A glass lifter's head shifts sideways on two horizontal rods, and this part joins the sliding bearings to the gearbox that turns the pane. Behind it are two bearing tubes of 55 mm diameter, one 85 mm above and one 85 mm below the centre, touching its rear face. They run between end plates 344 mm apart, which stop the travel at 100 mm either way. Between the tubes a lug, 40 mm high and from 40 to 60 mm left of the centre, brings in up to 16.9 kN sideways from the shift cylinder. In front, the gearbox has a round foot of 176 mm diameter, with M10 threads 17 mm deep at 48 mm to each side and 34 mm above and below the centre. A load of 7.85 kN acts 259 mm ahead of the foot. Outdoor use, 60 a year.

The plate has to stay flat under the gearbox and take the welds of both tubes and the lug, so it is 15 mm S355, laser cut and drilled.

Its width follows from the travel: 344 mm less 100 mm each way leaves 144 mm. The height is 214 mm, which puts the edges 22 mm beyond the tubes' axes and leaves room for a weld along each tube. The gearbox's foot overhangs the sides by 16 mm but is fully backed above and below, where the load presses.

Four 11 mm holes take M10 screws from behind. Screws 30 mm long put 15 mm of thread into the gearbox. The load's moment is 7.85 kN × 0.259 m = 2.0 kN m. Pivoting on the foot's lower edge, it pulls about 7 kN on each upper screw, which M10 carries easily. The corners have an 8 mm radius.

The model, in FreeCAD:

```python
"""Carriage plate, drawn lying flat about its centre: x runs to the left, y up, and z forward from the rear face."""

import FreeCAD as App
import Part
from FreeCAD import Vector

SHIFT = 100
THICK_PLATE = 15
SHIFT_IN = 172
RODS_Z = 85
CARRIAGE_Y = SHIFT_IN - SHIFT
SLEW_HOLES = [(y, z) for y in (-48, 48) for z in (-34, 34)]
THREAD_CLEAR = {3: 3.4, 4: 4.5, 5: 5.5, 6: 6.6, 8: 9, 10: 11, 12: 13.5, 16: 17.5, 20: 21}

plate = Part.makeBox(2 * CARRIAGE_Y, 2 * (RODS_Z + 22), THICK_PLATE, Vector(-CARRIAGE_Y, -RODS_Z - 22, 0))
plate = plate.makeFillet(8, [e for e in plate.Edges if e.BoundBox.ZLength > THICK_PLATE / 2])

for x, y in SLEW_HOLES:
    plate = plate.cut(Part.makeCylinder(THREAD_CLEAR[10] / 2, THICK_PLATE + 2, Vector(x, y, -1)))

result = plate
Part.show(result)
```
